Below a turning vacuum spindle hangs a rotary union whose body must be kept from turning, and beside it a clamp for two cables and a hose needs a seat on the same carriage. With x and y from the spindle's axis and heights from the centre of the union's 9 mm spout, which points along x, the carriage offers two leg faces at x = 25, each 6 mm wide from y = 25 to 31 on either side; the clamp, 26 x 10 mm with M3 screws 20 apart, sits centred at x = 50, y = -24 with its underside at -5. Switches pass below with their tops at -13, and a flag stands at y = -31 with its top at -1; the loads are bearing drag and the pull of light lines, the part is lowered into place after the union, and 300 are needed a year.

Both jobs lie next to the same two leg faces, so one 1.5 mm sheet of stainless 304 does them with a single bend.

- **Fork:** an upright 63 mm long spans the legs on two screws. Its slot, 9.3 mm wide, is open below, so the tab drops over the spout. With 0.15 mm a side it stops rotation and doesn't load the union's bearing.
- **Shelf:** 12 mm wide, bent out 40 mm with its top at -5. Its edge stays 1 mm from the flag.
- **Clamp threads:** 1.5 mm is too thin to tap well, so two 4.2 mm holes take clinch nuts of the hardened kind made for stainless sheet. They need 5 mm to an edge, which sets the shelf's end at x = 65.

CAD program (build123d, mm):

```python
"""Union tab. Its fork keeps the rotary union from turning; its shelf carries the clamp for the spindle's lines.
x and y are measured from the spindle's axis; z = 0 lies 60 below the spout's centre."""

import math
from build123d import *

UP = (0, 0, 1)
DOWN = (0, 0, -1)
RIGHT = (1, 0, 0)
FRONT = (0, -1, 0)
BACK = (0, 1, 0)
CUT = Mode.SUBTRACT
THREAD = {2.5: (0.45, 2.9, 5, 5.6), 3: (0.5, 3.4, 6.2, 6.72), 4: (0.7, 4.5, 8, 8.96)}
CLINCH_HOLE = 4.2
SLIDE_XS = (-37, 25)
LEG_Y = (25, 31)
SHAFT_Z = 70
UNION_DROP = 10
SPOUT_Z = SHAFT_Z - UNION_DROP
CLAMP_H = 5
CLAMP_PITCH = 20
TAB_T, TAB_TOP, FORK_W, SHELF_Z, SHELF_W, SHELF_L, SPOUT_D = 1.5, 73, 18, SPOUT_Z - CLAMP_H, 12, 40, 9
THETA_CLAMP = (50, -24)
BEND_LEG = 10


def row(count, pitch, middle=0):
    return [middle + (k - (count - 1) / 2) * pitch for k in range(count)]


def pair(pitch, middle=0):
    return row(2, pitch, middle)


def grid(us, vs):
    return [(u, v) for u in us for v in vs]


def shifted(points, by):
    return [(u + by[0], v + by[1]) for u, v in points]


def at_z(points, z):
    return [(x, y, z) for x, y in points]


def at_x(points, x):
    return [(x, y, z) for y, z in points]


TAB_HOLES = grid(pair(sum(LEG_Y)), [TAB_TOP - 4.5])
CLAMP_HOLES = grid(pair(CLAMP_PITCH), [0])


def facing(point, way):
    return Plane(point, x_dir=BACK if way[0] else RIGHT, z_dir=way)


def block(xs, ys, zs, mode=Mode.ADD, radius=0, along=UP):
    """A rectangle extruded between limits, its corners rounded as seen along an axis."""
    dx, dy, dz = (abs(high - low) for low, high in (xs, ys, zs))
    wide, high, deep = {UP: (dx, dy, dz), RIGHT: (dy, dz, dx), FRONT: (dx, dz, dy)}[along]
    with BuildSketch(facing([sum(limits) / 2 for limits in (xs, ys, zs)], along)) as outline:
        RectangleRounded(wide, high, radius) if radius else Rectangle(wide, high)
    extrude(outline.sketch, deep / 2, both=True, mode=mode)


def prism(corners, plane, deep, mode=Mode.ADD):
    """An outline of (u, v) or (u, v, radius) corners, extruded from a plane."""
    with BuildSketch(plane) as outline:
        Polygon(*[corner[:2] for corner in corners], align=None)
        for u, v, radius in (corner for corner in corners if len(corner) == 3):
            fillet(outline.vertices().sort_by_distance((u, v, 0))[0], radius)
    extrude(outline.sketch, deep, dir=plane.z_dir, mode=mode)


def rods(points, way, d, length, mode=Mode.ADD):
    with Locations(*[facing(point, way) for point in points]):
        Cylinder(d / 2, length, align=(Align.CENTER, Align.CENTER, Align.MIN), mode=mode)


def drilled(points, way, d, deep):
    rods(points, way, d, deep, CUT)


def cleared(points, way, size, deep):
    drilled(points, way, THREAD[size][1], deep)


def bent(corner, legs, t):
    """The section of a sheet bent square at an inside radius of t: its outer corner, and the signed lengths of both legs."""
    (u, v), (du, dv) = corner, legs
    tu, tv = math.copysign(t, du), math.copysign(t, dv)
    return [(u, v, 2 * t), (u + du, v), (u + du, v + tv), (u + tu, v + tv, t), (u + tu, v + dv), (u, v + dv)]


face, shelf, under = SLIDE_XS[1], pair(SHELF_W, THETA_CLAMP[1]), SHELF_Z - TAB_T
sheet = (face, face + TAB_T)
with BuildPart() as tab:
    block(sheet, pair(2 * LEG_Y[1] + 1), (under + BEND_LEG, TAB_TOP), radius=1, along=RIGHT)
    block(sheet, pair(FORK_W), (SPOUT_Z - 3, TAB_TOP), radius=1, along=RIGHT)
    prism(bent((face, under), (SHELF_L, BEND_LEG), TAB_T), Plane.XZ.offset(-shelf[1]), shelf[1] - shelf[0])
    block(sheet, pair(SPOUT_D + 0.3), (SPOUT_Z - SPOUT_D, SPOUT_Z + 6), CUT, SPOUT_D / 2, RIGHT)
    cleared(at_x(TAB_HOLES, face), RIGHT, 3, TAB_T)
    drilled(at_z(shifted(CLAMP_HOLES, THETA_CLAMP), SHELF_Z), DOWN, CLINCH_HOLE, TAB_T)

result = tab.part
```
